Number needed: 80 a year. The job is the pin on which a differential's two planet gears turn.

Measure from the pin's middle, which lies on the axle.
- The case is 96 mm in diameter, with a 12 mm hole right across it. Its walls hold the pin from 28.1 mm outward on both sides.
- The planet gears have 12.05 mm bores, which run on the pin from about 18 to 27 mm from the middle. Their teeth load it about 20 mm out.
- An M6 set screw in the case meets the pin square to its axis, 38 mm from the middle on one side. Its tip stops 4.5 mm from the pin's axis.

Peak torque on the case is 330 N·m. The planets turn on the pin only in bends, slowly and under load, with oil splashed into the case. The pin must not slide out, nor touch anything outside the case.

Slow turning under high load wears a soft pin, yet the pin also bends. Case-hardened 16MnCr5 gives a hard skin on a tough core. At peak each wall takes 330 / (2 × 0.037) = 4.5 kN. Seventeen millimetres from the gear's load, that is 76 N·m, or about 450 MPa in 12 mm if the loads act at points. They are spread, so the real figure is lower.

The pin is 11.98 mm in diameter and ground centreless after hardening, which suits a plain cylinder. At 92 mm long it stays 2 mm inside the case at each end.

A groove, 9 mm in diameter and 6.8 mm wide, takes the set screw with 0.4 mm of play a side. It holds the pin endways at any angle, so the groove needs no lining up; the flat does.

A milled flat, 0.5 mm deep and 52 mm long, runs from the open middle under both gears and leads oil into their bores. The gears press on the pin square to the axle, so it is fitted with the flat facing along the axle; turned to the loaded side, the flat would leave them riding on its edges. The set screw, tightened on the groove's floor, keeps the pin at that angle.

The model, in CadQuery:

```python
"""Cross pin. A flat leads oil into the pinions' bores."""

import cadquery as cq

LEAD_IN = 0.5
DIFF_D = 96
CROSS_PIN_D = 12
PIN_SCREW_X = 38
PIN_GROOVE = (9, 6.8)
OIL_FLAT = (12.7, 52, CROSS_PIN_D / 2 - 0.5)


def half_section(outside):
    """Half the section of a turned piece about z."""
    points = [(0, outside[0][1]), *outside, (0, outside[-1][1])]
    return cq.Workplane("XZ").polyline(points).close()


def keyseat(width, length, middle, floor):
    """A closed keyseat along z, facing +x (DIN 6885 A)."""
    return cq.Workplane("YZ", origin=(floor, 0, middle)).slot2D(length, width, 90)


end = DIFF_D / 2 - 2
radius = (CROSS_PIN_D - 0.02) / 2
groove_radius = PIN_GROOVE[0] / 2
groove_start = PIN_SCREW_X - PIN_GROOVE[1] / 2
groove_end = PIN_SCREW_X + PIN_GROOVE[1] / 2

CROSS_PIN = [
    (radius - LEAD_IN, -end),
    (radius, -end + LEAD_IN),
    (radius, groove_start - LEAD_IN),
    (radius - LEAD_IN, groove_start),
    (groove_radius, groove_start),
    (groove_radius, groove_end),
    (radius - LEAD_IN, groove_end),
    (radius, groove_end + LEAD_IN),
    (radius, end - LEAD_IN),
    (radius - LEAD_IN, end),
]

width, length, height = OIL_FLAT
pin = half_section(CROSS_PIN).revolve(360, (0, 0, 0), (0, 1, 0))
pin = pin.cut(keyseat(width, length, 0, height).extrude(2))

result = pin
```
